One shelf per carrier (300 a year) for control electronics, 2.6 kg in all. Datum: wheel axle's middle; x sideways, y rearward, mm.

- Stands on four rubber mounts with M4 studs at x ±120.5, y -189 and 68.
- Computer: M4 on 76 × 158 about (-62, -141).
- Radio: M4 at (34, -196) and (110, -196).
- Circuit board: M3 on 91 × 87 about (76, -108), 10 above the shelf's underside.
- DIN rail: 368 long across the carrier at y -2, M4 at x ±140; 1.65 kg with its modules.
- A bundle of three leads, about 10 thick, rises at (8, -64).
- Posts: inner faces at x ±133.5, y -186 to -161 and -80 to -55. The caps on their tops reach in to x ±130, and the shelf comes down between them.
- The battery, x ±98 from y 55 rearward, lifts out past the shelf.
- No access from below once fitted. Dry air, vibration from the floor.

All the devices screw down from above and their positions are given, so a flat plate with holes is the simplest shelf. It is laser cut from 3.04 mm aluminium 5052, which is light on the rubber mounts and needs no coating indoors.

The outline comes from the neighbours. The main plate is 256 mm wide: it goes down between the posts' caps with 2 mm to spare on each side, and then lies 5.5 mm clear of the posts. Wings reach x ±156 only between y -30 and 26, behind the posts, to carry the rail's screws. The plate ends at y 46, ahead of the battery. Two arms outside x ±108 run on to y 80 for the rear mounts, so the battery lifts out between them.

Even if a strip as wide as the wings, 56 mm, carried the rail alone between mounts 241 mm apart, it would sag only about 0.5 mm.

Clinch nuts and standoffs go into the plate beforehand, since nobody can hold a nut below it. A 20 mm hole takes a grommet with a 17 mm bore for the leads.

CAD program (CadQuery, mm):

```python
"""Electronics tray."""

import cadquery as cq

SIDES = (1, -1)
FRAME = 3.04
CLEAR = {3: 3.4, 4: 4.5, 5: 5.5, 6: 6.6, 8: 9}  # clearance holes by thread
CLINCH = {4: (5.4, 7.9, 2), 6: (8.7, 11, 4)}  # clinch nuts: shank, body, height
STANDOFF_D = 4.2
MOUNT_X = 120.5
MOUNTS_Y = (-189, 68)
SHELF_X, SHELF_Y, SHELF_ARM_X, SHELF_ARM_Y, SHELF_WING = 128, (-228, 46), 108, 80, (156, 28)  # the wings carry the rail: reach, half width
GROMMET_AT = (8, -64)
GROMMET_HOLE = 20
COMPUTER_AT = (-62, -141)
COMPUTER_HOLES = (76, 158)
RADIO_AT = (72, -196)
RADIO_HOLES = 76
CONTROLLER_AT = (76, -108)
CONTROLLER_HOLES = (91, 87)
DIN_Y = -2
DIN_HOLES = 280


def grid(x, y):
    return [(i * x / 2, j * y / 2) for i in SIDES for j in SIDES]


MOUNTS = [(s * MOUNT_X, y) for s in SIDES for y in MOUNTS_Y]
COMPUTER_SCREWS = [(COMPUTER_AT[0] + x, COMPUTER_AT[1] + y) for x, y in grid(*COMPUTER_HOLES)]
RADIO_SCREWS = [(RADIO_AT[0] + i * RADIO_HOLES / 2, RADIO_AT[1]) for i in SIDES]
DIN_SCREWS = [(i * DIN_HOLES / 2, DIN_Y) for i in SIDES]
CONTROLLER_SCREWS = [(CONTROLLER_AT[0] + x, CONTROLLER_AT[1] + y) for x, y in grid(*CONTROLLER_HOLES)]

reach, w = SHELF_WING
wing = [(SHELF_X, DIN_Y - w), (reach, DIN_Y - w), (reach, DIN_Y + w), (SHELF_X, DIN_Y + w)]
half = [(SHELF_X, SHELF_Y[0]), *wing, (SHELF_X, SHELF_ARM_Y), (SHELF_ARM_X, SHELF_ARM_Y), (SHELF_ARM_X, SHELF_Y[1])]
tray = (
    cq.Workplane("XY")
    .polyline(half + [(-x, y) for x, y in half[::-1]])
    .close()
    .extrude(FRAME)
    .edges("|Z")
    .fillet(5)
)
for places, diameter in (
    (MOUNTS, CLEAR[4]),
    (COMPUTER_SCREWS + RADIO_SCREWS + DIN_SCREWS, CLINCH[4][0]),
    (CONTROLLER_SCREWS, STANDOFF_D),
    ([GROMMET_AT], GROMMET_HOLE),
):
    tray = tray.faces(">Z").workplane(origin=(0, 0, 0)).pushPoints(places).hole(diameter)

result = tray
```
